The sliding door of a machine enclosure is held shut by a guard lock inside the front wall. The wall is 1.9 mm steel sheet. This part carries the lock on it.

Take the wall's inner face as datum. The door's steel tongue moves parallel to it, 43 mm inside. The lock is 40 x 190 mm and takes the tongue 24 mm above its own base. It is held by four M5 x 50 screws, of which 42 mm are in the lock. They stand 28 mm apart across and 125 mm apart lengthwise, the lower pair 80 mm below the lock's middle. The shut door's edge is 40 mm from the lock's middle line.

Someone pulling at the door loads the tongue with up to 1300 N. Oil mist inside, a painted wall outside that must stay whole. 30 a year.

Two things are missing at the wall: 43 - 24 = 19 mm of height, and metal thick enough for a thread. One block of plate gives both. I laser it from 19.05 mm S235 and weld it to the sheet before painting.

It is 190 mm long like the lock, but 50 mm wide, so 5 mm shows on either side of the lock. Its edge still stays 15 mm from the shut door. Pulling at the tongue tips the pad with 1300 N x 43 mm = 56 N m. Over 50 mm of width that is 1.1 kN at the edges, which the long welds carry.

The four M5 holes are blind. The screws reach 8 mm in, the threads go 9.6 mm and the drill 12 mm, so the outside of the wall is never pierced. Corners are rounded to 5 mm.

The part in FreeCAD (millimetres):

```python
"""Interlock pad. z = 0 is the face on which the lock sits, and the wall's inner face lies at z = -19.05; z points into the machine, y up."""

import FreeCAD as App
import Part
from FreeCAD import Vector


PITCH = {4: 0.7, 5: 0.8, 6: 1, 8: 1.25, 10: 1.5, 12: 1.75, 16: 2, 20: 2.5, 24: 3}
INTERLOCK = (40, 190, 42)
INTERLOCK_PAD = 19.05
# d, length, grip, places: a place is the seat of a head; the thread begins grip below it
INTERLOCK_SCREWS = (5, 50, INTERLOCK[2], [Vector(x, y, INTERLOCK[2]) for x in (-14, 14) for y in (-80, 45)])


def core_of(d, pitch):
    """The stock drill for a thread's core hole."""
    return round(d - pitch, 1) if d - pitch <= 13 else round(2 * (d - pitch)) / 2


def tap(shape, screws):
    """Tapped holes two pitches past the tips, their core holes three pitches further."""
    d, length, grip, places = screws
    core, deep, deeper = core_of(d, PITCH[d]), -length - 2 * PITCH[d], -length - 5 * PITCH[d]
    holes = []
    for place in places:
        holes.append(Part.makeCylinder(core / 2, -grip - deeper, place + Vector(0, 0, deeper)))
        holes.append(Part.makeCylinder(d / 2, -grip - deep, place + Vector(0, 0, deep)))
    return shape.cut(holes)


def plate(size, radius, z):
    """A plate centred on the z axis, its upright edges rounded."""
    box = Part.makeBox(size[0], size[1], z[1] - z[0], Vector(-size[0] / 2, -size[1] / 2, z[0]))
    upright = [e for e in box.Edges if e.BoundBox.XLength < 1e-3 and e.BoundBox.YLength < 1e-3]
    return box.makeFillet(radius, upright)


pad = plate((50, INTERLOCK[1]), 5, (-INTERLOCK_PAD, 0))
pad = tap(pad, INTERLOCK_SCREWS)

result = pad
Part.show(result)
```
